People hit the emergency stop on a delivery robot's head hard: 200 N, straight down. The button sits in a thin plastic cap, with an ABS stiffening plate bonded under it. Two of these parts, 41 mm to the left and right of the button, lead the blow from that plate down to a flat metal deck. The plate's underside slopes by 5 degrees fore and aft, and is 128.2 mm above the deck on the part's axis. It is 50 mm wide and ends 11 mm outboard of the axis. The cap is lifted off for service, so the part has to come away with it. 600 a year.

This is a short column, and a solid rod is enough. ABS, 16 mm in diameter, can be solvent-bonded to the ABS plate above and simply stands on the deck below, so it lifts off with the cap.

If one prop took the whole 200 N, the stress would be 1 MPa. Buckling is no concern: a rod of this size and length would carry about 4 kN. The diameter leaves 3 mm to the plate's end.

It is sawn from rod, square at the foot and mitred at 5 degrees on top, so that the whole end face meets the sloping plate. It has no screw hole, because the bond and the deck hold it in place.

CAD program (FreeCAD, mm):

```python
"""Button prop."""

import math
import FreeCAD as App
import Part
from FreeCAD import Vector

wall = 3
ridge_y = 80
ridge_z = 1023
top_slope = 5
stop_y = -180
backing_t = 6
deck_t, floor_z, bay_h, tier_pitch = 3, 242, 281, 337
floors = (floor_z, floor_z + tier_pitch)  # upper faces of the floor decks
ceilings = tuple(z + bay_h for z in floors)  # lower faces of the ceiling decks
top_z = ceilings[1] + deck_t
boss_d = 16


def cos(degrees):
    return math.cos(math.radians(degrees))


def tan(degrees):
    return math.tan(math.radians(degrees))


def boss(length, mitre=0):
    """A rod that is bonded inside a cover and stands on the frame at z = 0; its far end is square, or mitred to the cover's slope."""
    rod = Part.makeCylinder(boss_d / 2, length + boss_d)
    rise = boss_d * tan(mitre)
    waste = Part.Face(Part.makePolygon([
        Vector(-boss_d, -boss_d, length - rise),
        Vector(boss_d, -boss_d, length + rise),
        Vector(boss_d, -boss_d, length + 2 * boss_d),
        Vector(-boss_d, -boss_d, length + 2 * boss_d),
        Vector(-boss_d, -boss_d, length - rise),
    ])).extrude(Vector(0, 2 * boss_d, 0))
    return rod.cut(waste)


prop_l = ridge_z - (ridge_y - stop_y) * tan(top_slope) - (wall + backing_t) / cos(top_slope) - top_z


def make_button_prop():
    """One stands on each side of the stop button, and leads a blow on it into the top deck.
    Its mitred end rises toward +x, which is turned to the robot's rear when it is bonded in."""
    return boss(prop_l, top_slope)


result = make_button_prop()
Part.show(result)
```
